A soldering robot's iron has to be leaned sideways for awkward pins and then stay put. This part is the rear half of the iron's clamp and joins it to a flat plate behind.

- Iron: 18 mm across; its axis is 12 mm ahead of the plate. The tip is 132 mm below the clamp's middle.
- Plate: two M4 threads level with the clamp's middle, 22 and 33 mm to one side of the iron's axis. The plate is 8 mm thick.
- Front half of the clamp: 34 mm wide, 27 mm high, held by four M3 screws 13 mm to each side and 8.5 mm above and below.
- Lean: 30° each way about the nearer thread, set by hand.
- Load: 7 N in any direction at the tip. The clamp may reach 60 °C.
- The same piece serves a left and a right iron. 600 a year.

Leaning and locking need only the two screws that hold the part anyway. A wing 5 mm thick reaches sideways over the plate. It turns on the nearer M4 screw; the other passes an arc slot of 11 mm radius, which allows 30° each way.

A side load of 7 N at 132 mm is 924 N mm, or 84 N at the slot. An M4 screw that clamps with 1.5 kN holds 225 N at a friction of 0.15, so the lean stays set.

The iron lies in a round seat that stops 0.5 mm short of its axis. With a front half made alike, a 1 mm gap remains, so the screws grip the iron before the halves meet. Behind the seat 3 mm of metal are left.

It is milled from 6061, then stood on end for the seat. Being symmetrical top to bottom, it fits either side.

The model, in FreeCAD:

```python
"""Iron bracket. Half of the iron's clamp, about the iron's axis, with a wing that turns on one screw and is locked by a second.
The origin is on that axis at the clamp's middle. The model lies on its back: y runs along the iron, and z (UP here) points forward from the plate, which is at z = -12."""

import math
import FreeCAD as App
import Part
from FreeCAD import Vector

UP, REAR = Vector(0, 0, 1), Vector(0, 1, 0)
SIDES = (-1, 1)
PIVOT_U, TILT_U, IRON_U, TILT, WING_T = 3, 14, 19, 30, 5
IRON_D, IRON_W, CAP_W, CAP_H, CAP_SCREWS, CAP_GAP = 18, 12, 34, 27, (26, 17), 1


def spots(points, z=0):
    return [Vector(x, y, z) for x, y in points]


def grid(dx, dy, x=0, y=0):
    """The corners of a rectangle about (x, y); two points if one side is 0."""
    return sorted({(x + i * dx / 2, y + j * dy / 2) for i in SIDES for j in SIDES})


def block(x0, x1, y0, y1, z0, z1):
    return Part.makeBox(x1 - x0, y1 - y0, z1 - z0, Vector(x0, y0, z0))


def drill(shape, places, d, depth, way=UP):
    """Holes that start at places; way points out of them."""
    return shape.cut([Part.makeCylinder(d / 2, depth, p, -way) for p in places])


def polar(centre, radius, angle):
    a = math.radians(angle)
    return centre + Vector(radius * math.cos(a), radius * math.sin(a), 0)


def slot_arc(centre, radius, start, end, width):
    """The face of a round-ended slot along an arc."""
    r = width / 2
    inner, outer = radius - r, radius + r
    middle = (start + end) / 2
    a, b = polar(centre, outer, start), polar(centre, outer, end)
    c, d = polar(centre, inner, end), polar(centre, inner, start)
    end_tip = polar(polar(centre, radius, end), r, end + 90)
    start_tip = polar(polar(centre, radius, start), r, start - 90)
    arcs = [
        Part.Arc(a, polar(centre, outer, middle), b),
        Part.Arc(b, end_tip, c),
        Part.Arc(c, polar(centre, inner, middle), d),
        Part.Arc(d, start_tip, a),
    ]
    return Part.Face(Part.Wire([arc.toShape() for arc in arcs]))


pivot, wing = -IRON_U - PIVOT_U, WING_T - IRON_W
bracket = block(-CAP_W / 2, CAP_W / 2, -CAP_H / 2, CAP_H / 2, -IRON_W, -CAP_GAP / 2)
bracket = bracket.fuse(block(-IRON_U - TILT_U - 5, 0, -CAP_H / 2, CAP_H / 2, -IRON_W, wing)).removeSplitter()
bracket = drill(bracket, [Vector(0, CAP_H / 2, 0)], IRON_D, CAP_H, REAR)
bracket = drill(bracket, spots(grid(*CAP_SCREWS)), 3, IRON_W)
bracket = drill(bracket, spots([(pivot, 0)], wing), 4.3, WING_T)
slot = slot_arc(Vector(pivot, 0, wing), TILT_U - PIVOT_U, 180 - TILT, 180 + TILT, 4.3)
bracket = bracket.cut(slot.extrude(UP * -WING_T))

result = bracket
Part.show(result)
```
